Four upright guides keep a vehicle's lifting platform level under an off-centre pallet. This is the fixed rod of one guide. Heights are from the lift's base plate.

- Foot: a socket of 39.95 mm bore, from its floor at 4 up to 39. A screw hole for M8 runs up through that floor; the screw reaches 16 mm into the rod.
- Moving bush: bronze with graphite, 40.08 mm bore, 80 long. Its lower end travels from 39 to 99.
- Upper stop: a disc of 48 mm whose underside must sit at 179, held by an M8 screw that reaches 17 mm into the rod.
- Bending: 450 N m.
- If the lift is driven against its upper stop, the disc pulls with 7.5 kN.
- No regular oiling; indoor dust.
- 1,200 rods a year.

A dry bronze bush needs a hard, smooth and accurate partner. Ground, hardened shafting is sold that way in 40 mm, so the rod is simply sawn from it and the running surface stays untouched. The stock size runs with play in the 40.08 bush and presses into the 39.95 socket.

Bending gives 450 N m / 6,280 mm³ = 72 MPa, low for shaft steel.

The length follows from the two faces: 179 - 4 = 175 mm. The rod bottoms in its socket, so the saw length sets the height of the upper stop and no adjustment is needed.

Each end has a blind M8 thread, 20 deep, which takes both screws with room to spare. A 1 mm chamfer at each end leads the rod into the socket and the bush onto the rod. Both ends are alike, so it can't be fitted upside down.

The part in OpenSCAD (millimetres):

```openscad
// Guide rod. Its lower end is z = 0, which stands 4 above the base plate.
// Constants ending in _Z or _TOP are heights above the ground.

$fn = 96;
eps = 0.01;

FLOOR_Z = 30;
PLATE = 10;
FLOOR_TOP = FLOOR_Z + PLATE;
RIB_HEIGHT = 35;
RIB_TOP = FLOOR_TOP + RIB_HEIGHT;
STROKE = 60;
BASE_THICK = 15;
BASE_TOP = RIB_TOP + BASE_THICK;
PLATFORM_Z = 205;
ROD_D = 40;
ROD_STOP = 4;
BUSH_PILOT = 4;
GUIDE_TOP = PLATFORM_Z + BUSH_PILOT + STROKE;
PITCH = 1.25;  // M8
CORE = 6.8;
LEAD_IN = 1;
END_THREAD = [8, 20];  // size, depth

module barrel(d, z0, z1) {
    translate([0, 0, z0])
        cylinder(d = d, h = z1 - z0);
}

// A blind thread down from z = 0, drilled three pitches deeper.
module tapped(d, depth) {
    barrel(d, -depth, eps);
    barrel(CORE, -depth - 3 * PITCH, 0);
}

// A round bar on z = 0 with lead-ins, and a blind thread (size, depth) in its top and its bottom.
module tapped_rod(d, length, top, bottom) {
    difference() {
        rotate_extrude()
            polygon([
                [0, 0],
                [d / 2 - LEAD_IN, 0],
                [d / 2, LEAD_IN],
                [d / 2, length - LEAD_IN],
                [d / 2 - LEAD_IN, length],
                [0, length]
            ]);
        translate([0, 0, length])
            tapped(top[0], top[1]);
        rotate([180, 0, 0])
            tapped(bottom[0], bottom[1]);
    }
}

tapped_rod(ROD_D, GUIDE_TOP - BASE_TOP - ROD_STOP, END_THREAD, END_THREAD);
```
